This floor closes a two-wheeled, 230 g toy robot and carries its drive. Positions are (sideways, fore-aft; front negative) from the body's axis, heights from the ground, in mm.

- Body skirt: lower edge at height 3. Inside, it is a circle of radius 39.8 joined with two of radius 33.8 centred 8.6 to each side.
- Body lugs: undersides at 6.6, screws at (±17, ±30.5).
- Drive block: feet at 6.6, screws at (±10.9, ±12).
- Screws into lugs and feet: 2.3 thread, heads 4.4 × 1.9, none proud below.
- Wheels: 30 × 7, centres at (±33, 0), height 15.
- Slide switch: ears at height 8.8, 2 × 5 screws at (±7.5, 0); knob 3 × 3, travel 3 sideways.
- The toy must stand steady although it has only two wheels, slide on tables and run forward onto a 1 mm mat.
- It carries a 110 N press on the body.
- A body rib from (24.5, −28.6) forward, 1.6 wide and with its lower edge at height 4.9, needs room; 200,000 a year.

A flat plate with a rim suits a single ABS moulding drawn downward, and it can include the supports that two wheels lack. Two hollow skids of 4.5 mm radius stand 31 mm fore and aft. The rear one touches the ground; the front one is 1.6 mm up, so a 1 mm mat passes under it.

The plate is 1.6 mm thick with a 1.5 mm rim rising to 6.6 mm. The rim's top edge is tapered to lead it into the skirt, with 0.15 mm clearance once home. Screw seats are sunk 2.1 mm, just deeper than the 1.9 mm heads, and leave 1.5 mm under each.

The press enters at the lugs and leaves through the drive's feet and the skids; a rib joins each lug's seat to the nearest foot's. Wheel openings of 9.6 × 25 mm leave 1.3 mm beside each tyre. Two posts carry the switch, and a notch in the rim takes the body's rib.

The model, in CadQuery:

```python
"""Chassis."""

import math
import cadquery as cq

WALL = 1.8
THIN_WALL = 1.5
RIB = 1.2
SEAM = 0.15  # gap between pieces of the skin
DRAFT = 1
DEEP_DRAFT = 0.6
SCREW_D = 2.3
SCREW_HOLE_D = 2.5
HEAD_ROOM_D = 4.9
SLIM_BOSS_D = 2 * SCREW_D
LEAD_IN = 0.3
SKIRT_Z = 3
WAIST_Z = 44.5
WAIST = (40.3, WAIST_Z)
SKIRT = [(41.6, SKIRT_Z), (42.7, 9), (43.2, 17), (42.4, 27.5), (41.2, 37), WAIST]
BULGE = [(SKIRT_Z, 8.6, 44.2), (10, 11, 46), (17.5, 12.6, 46.6), (26, 14.6, 45.5), (33, 16.8, 43.3), (42, 20, 38.8)]
CHASSIS_SCREW = (17, 30.5)
CHASSIS_T = 1.6
CHASSIS_RIM_Z = 6.6
CHASSIS_TOP = SKIRT_Z + CHASSIS_T
CHASSIS_LEAD_IN = 0.7
CLOCK_X, CLOCK_W, CLOCK_PLAY = 24.5, 1.6, 0.8  # a rib in the body's front shell lets the chassis in one way round only
CHASSIS_CLOCK = (28.6, 4.9, 4)
SKID_Y, SKID_R, SKID_LIFT = 31, 4.5, 1.6  # it rests on its wheels and the rear skid; the front one climbs a 1 mm mat with the wheels still down
SKIDS = [(0, SKID_Y, SKID_R), (0, -SKID_Y, SKID_R + SKID_LIFT)]
WHEEL_W = 7
TRACK = 66
FOOT_X = 10.9
FOOT_Y = 12
SWITCH_Z = 8.8
SWITCH_SCREW_X = 7.5
KNOB_W = 3
SWITCH_TRAVEL = 3
SWITCH_PILOT_D = 1.6
FEET = [(a * FOOT_X, b * FOOT_Y) for b in (-1, 1) for a in (1, -1)]
CHASSIS_SCREWS = [(a * CHASSIS_SCREW[0], b * CHASSIS_SCREW[1]) for b in (-1, 1) for a in (1, -1)]


def slope(length, draft=DRAFT):
    return length * math.tan(math.radians(draft))


def post(diameter, length, draft=DRAFT):
    """A round boss or pin with draft: its tip at the origin, its root toward +z."""
    return cq.Workplane(obj=cq.Solid.makeCone(diameter / 2, diameter / 2 + slope(length, draft), length))


def pilot(depth, diameter, draft=DEEP_DRAFT):
    """A hole with a lead-in: its mouth at the origin, its floor toward +z."""
    hole = cq.Solid.makeCone(diameter / 2, diameter / 2 - slope(depth, draft), depth)
    lead_in = cq.Solid.makeCone(diameter / 2 + LEAD_IN, diameter / 2 - 0.05, LEAD_IN + 0.05)
    return cq.Workplane(obj=hole).union(cq.Workplane(obj=lead_in))


def chassis_rounds(inset):
    """The three circles of the skirt's outline: (x, radius)."""
    _, centre, apex = BULGE[0]
    return [(0, SKIRT[0][0] - inset)] + [(x, apex - centre - inset) for x in (centre, -centre)]


def level(z):
    return cq.Workplane("XY", origin=(0, 0, z))


inset = WALL + SEAM
switch_screws = [(x, 0) for x in (SWITCH_SCREW_X, -SWITCH_SCREW_X)]

# Plate and rim, whose edge leads it into the shells
chassis = cq.Workplane("XY")
for x, r in chassis_rounds(inset):
    chassis = chassis.union(
        level(SKIRT_Z)
        .center(x, 0)
        .circle(r)
        .extrude(CHASSIS_RIM_Z - SKIRT_Z)
        .faces(">Z")
        .edges()
        .chamfer(CHASSIS_LEAD_IN)
    )
for x, r in chassis_rounds(inset + THIN_WALL):
    chassis = chassis.cut(level(CHASSIS_TOP).center(x, 0).circle(r).extrude(CHASSIS_RIM_Z))

# Hollow skids, fore and aft
above = level(SKIRT_Z + 0.5).rect(100, 100).extrude(20)
for skid in SKIDS:
    chassis = chassis.union(cq.Workplane("XY").sphere(SKID_R).translate(skid).cut(above))
for skid in SKIDS:
    chassis = chassis.cut(cq.Workplane("XY").sphere(SKID_R - CHASSIS_T).translate(skid))

# Stiffening ribs
rib_h = CHASSIS_RIM_Z - CHASSIS_TOP - 0.2
for y, length, width in [(25, 60, RIB), (15, RIB, 20), (FOOT_Y, 2 * FOOT_X, RIB)]:
    chassis = chassis.union(
        level(CHASSIS_TOP).pushPoints([(0, -y), (0, y)]).rect(length, width).extrude(rib_h)
    )
for foot, screw in zip(FEET, CHASSIS_SCREWS):
    dx, dy = screw[0] - foot[0], screw[1] - foot[1]
    chassis = chassis.union(
        level(CHASSIS_TOP)
        .center((foot[0] + screw[0]) / 2, (foot[1] + screw[1]) / 2)
        .slot2D(math.hypot(dx, dy) + RIB, RIB, math.degrees(math.atan2(dy, dx)))
        .extrude(rib_h)
    )

# Sunk seats for the screws into the shells and into the drive block
seats = CHASSIS_SCREWS + FEET
chassis = (
    chassis
    .union(
        level(CHASSIS_TOP).pushPoints(seats).circle(HEAD_ROOM_D / 2 + 1.4).extrude(CHASSIS_RIM_Z - CHASSIS_TOP)
    )
    .cut(level(SKIRT_Z).pushPoints(seats).circle(HEAD_ROOM_D / 2).extrude(CHASSIS_RIM_Z - SKIRT_Z - THIN_WALL))
    .cut(level(SKIRT_Z).pushPoints(seats).circle(SCREW_HOLE_D / 2).extrude(CHASSIS_RIM_Z))
)

# Posts for the switch, and the notch for the front shell's rib
switch_post = post(SLIM_BOSS_D, SWITCH_Z - CHASSIS_TOP).rotate((0, 0, 0), (1, 0, 0), 180)
switch_pilot = pilot(SWITCH_Z - SKIRT_Z - 0.8, SWITCH_PILOT_D).rotate((0, 0, 0), (1, 0, 0), 180)
for x, y in switch_screws:
    chassis = chassis.union(switch_post.translate((x, y, SWITCH_Z)))
    chassis = chassis.cut(switch_pilot.translate((x, y, SWITCH_Z)))
chassis = chassis.cut(
    level(CHASSIS_TOP)
    .center(CLOCK_X, -CHASSIS_CLOCK[0] - 2)
    .rect(CLOCK_W + CLOCK_PLAY, 7)
    .extrude(CHASSIS_RIM_Z)
)

# Openings for the wheels and the switch's knob
wheels = (
    level(SKIRT_Z)
    .pushPoints([(-TRACK / 2, 0), (TRACK / 2, 0)])
    .rect(WHEEL_W + 2.6, 25)
    .extrude(CHASSIS_T)
    .edges("|Z")
    .fillet(1.5)
)
knob = (
    level(SKIRT_Z)
    .rect(KNOB_W + SWITCH_TRAVEL + 1.2, KNOB_W + 1)
    .extrude(CHASSIS_T)
    .edges("|Z")
    .fillet(0.6)
)
chassis = chassis.cut(wheels).cut(knob)

result = chassis
```
